This carrier joins a right-angle gearmotor of 25.5 kg to an indexing table's housing and holds the near bearing of the cam shaft. On the housing side it meets a face 165 mm across with a 90 mm bore and an 8 mm pin standing 8 mm proud, 67.5 mm to the rear of the shaft axis; the bearing's cup, 68 mm across, has its back 61 mm inside that face, with 60 mm clear behind it for the cage. On the outer side the reducer brings a 160 mm flange, a 110 mm spigot 3.5 long and four M8 bolts on a 130 mm circle. A 35 x 52 x 7 seal must keep the oil in round the shaft, thrust reaches 9 kN and torque 98 N m, and 200 are needed a year.

A wide plate with a long hollow spigot would waste most of a solid bar, so it is sand cast in grey iron with a cored bore, then turned on both sides.

The spigot is 89.96 mm and 76 long, with the cup pressed into its end against a 60 mm shoulder. It alone centres the flange. The pin only sets the angle, so its slot is 8.05 wide and 10 long, radially, and can't fight the spigot. An O-ring groove seals the bore.

The plate is 16 mm thick. Its outer side has a 110 mm recess, 4 deep, for the reducer's spigot, with the seal's seat behind it. The six M8 screws to the housing lie under the reducer's flange, so their heads are sunk 9 mm. Four M8 threads between them take the reducer.

The part in build123d (millimetres):

```python
"""Drive flange."""

from math import radians, tan
from build123d import *

HALF_WIDTH = 180
REGISTER_H = 8
LEAD_IN = 1
SLIP = 0.04  # off a spigot's diameter
SEAL_LEAD = 1.5  # ISO 6194-1: each seal bore opens at 20 degrees over this length
SEAL_FLARE = SEAL_LEAD * tan(radians(20))
SHOULDER_X = 108
TAPER_D = 68
TAPER_W = 19
SIDE_BORE, SPIGOT_END_X, CUP_SHOULDER_D = 90, 112, 60  # the shoulder clears the cage of a 32008 X
CUP_BACK_X = SHOULDER_X + TAPER_W
CUP_PRESS = 0.03  # the cups' seats are P7
SIDE_GROOVE_D = 85.2
SIDE_GROOVE_W = 4
SIDE_GROOVE_IN = 6
FLANGE_D, FLANGE_T = 198, 16
FLANGE_X = HALF_WIDTH + REGISTER_H
FLANGE_SCREW_R, FLANGE_SCREWS = 67.5, 6
DOWEL_SLOT_W, DOWEL_SLOT_L = 8.05, 10  # radial: the spigot alone centres the flange, and the dowel only clocks it
B5_SPIGOT = 110
B5_RECESS = 4
B5_BOLT_R = 65
SHAFT_SEAL_D, SHAFT_SEAL_W, SEAL_SHOULDER_D = 52, 7, 44  # DIN 3760, 35 x 52 x 7
METRIC = {3: (0.5, 3.4, 5.5, 2.5, 6.5, 3.4), 6: (1, 6.6, 10, 5, 11, 6.5), 8: (1.25, 9, 13, 6, 14.5, 9),
          10: (1.5, 11, 16, 8, 18, 11), 12: (1.75, 13.5, 18, 10, 20, 13)}


def outline(points, plane=Plane.XZ):
    """A face through the points; on the default plane it is the half section (radius, z) of a round piece."""
    with BuildSketch(plane) as sketch:
        with BuildLine():
            Polyline(*points, close=True)
        make_face()
    return sketch.sketch


def ring(bore, outside, start, end):
    """The half section of a plain ring."""
    return outline([(bore / 2, start), (outside / 2, start), (outside / 2, end), (bore / 2, end)])


CUP_DEPTH = CUP_BACK_X - SPIGOT_END_X


def spigot_outline(length):
    """The spigot from the plate to its end, and the seat of the bearing cup inside it, as (radius, z)."""
    r, cup = (SIDE_BORE - SLIP) / 2, (TAPER_D - CUP_PRESS) / 2
    return [(r, 0), (r, LEAD_IN - length), (r - LEAD_IN, -length), (cup + LEAD_IN, -length), (cup, LEAD_IN - length),
            (cup, CUP_DEPTH - length), (CUP_SHOULDER_D / 2, CUP_DEPTH - length)]


FLANGE_SPIGOT_L = FLANGE_X - SPIGOT_END_X
SEAL_FLOOR = FLANGE_T - B5_RECESS - SHAFT_SEAL_W


def flange_mouth():
    """The drive flange's seal seat and its recess for the reducer, from the inside outward, as (radius, z)."""
    seal, recess, ledge, c = SHAFT_SEAL_D / 2, B5_SPIGOT / 2, FLANGE_T - B5_RECESS, LEAD_IN / 2
    return [(SEAL_SHOULDER_D / 2, SEAL_FLOOR), (seal, SEAL_FLOOR), (seal, ledge - SEAL_LEAD), (seal + SEAL_FLARE, ledge), (recess, ledge), (recess, FLANGE_T - c), (recess + c, FLANGE_T)]


r, c = FLANGE_D / 2, LEAD_IN / 2
with BuildPart() as flange:
    revolve(outline([(r - c, FLANGE_T), (r, FLANGE_T - c), (r, c), (r - c, 0), *spigot_outline(FLANGE_SPIGOT_L),
                     (CUP_SHOULDER_D / 2, 0), (SEAL_SHOULDER_D / 2, 0), *flange_mouth()]), axis=Axis.Z)
    revolve(ring(SIDE_GROOVE_D, SIDE_BORE, -SIDE_GROOVE_IN - SIDE_GROOVE_W, -SIDE_GROOVE_IN), axis=Axis.Z, mode=Mode.SUBTRACT)
    with Locations((0, 0, FLANGE_T)):
        with PolarLocations(FLANGE_SCREW_R, FLANGE_SCREWS):
            CounterBoreHole(METRIC[8][1] / 2, METRIC[8][4] / 2, METRIC[8][5], FLANGE_T)
        with PolarLocations(B5_BOLT_R, 4, 45):
            Hole(8 / 2, FLANGE_T)
    with BuildSketch(), Locations((0, FLANGE_SCREW_R)):
        SlotOverall(DOWEL_SLOT_L, DOWEL_SLOT_W, rotation=90)
    extrude(amount=FLANGE_T, mode=Mode.SUBTRACT)

result = flange.part
```
